Up to 10 W comes out of the power transistors on a motor driver board, and the machine's steel tray is the place to put it. This part bridges the gap between them.

The board's underside lies 9 mm above the tray's top face. A soft thermal pad, 60 x 20 mm and 1.5 mm thick, goes against the board and wants to be squeezed to about two thirds of its thickness. The tray is 3 mm thick and has two 5.5 mm holes, 40 mm apart, on the pad's long centreline and equally far from its middle. M5 x 10 screws come up through them from below and must not reach the pad. The board is fixed at its corners only, so keep the height true. It is dry in there, with some moving air. We need 300 a year.

The height follows from the gap: 9 mm less a pad squeezed to 1 mm leaves 8 mm. The pad sets the plan size, 60 x 20 mm, as metal beyond it would carry little more heat.

Aluminium 6061 conducts well enough that the block hardly counts. Its resistance is 0.008 / (167 x 0.0012) = 0.04 K/W, so 10 W warm its top by 0.4 K over its foot. The pad, not the block, sets the temperature.

Flat bar of 20 x 8 mm already has the right section, with its thickness true enough for a soft pad. So I only saw it to length, tap two M5 holes through it in a jig and tumble off the burrs. The screws enter 7 mm after the 3 mm tray, which gives good thread and stops 1 mm below the pad. They also pull the block flat onto the steel, where the heat leaves.

The model, in FreeCAD:

```python
"""Heat spreader. Leads the power transistors' heat into the tray."""

import FreeCAD as App
import Part
from FreeCAD import Vector

SPREADER = (60, 20)
SPREADER_T = 8
SPREADER_PITCH = 40

length, width = SPREADER
spreader = Part.makeBox(length, width, SPREADER_T, Vector(-length / 2, -width / 2, 0))
for x in (-SPREADER_PITCH / 2, SPREADER_PITCH / 2):
    hole = Part.makeCylinder(5 / 2, SPREADER_T + 2, Vector(x, 0, -1))  # tapped M5
    spreader = spreader.cut(hole)

result = spreader
Part.show(result)
```
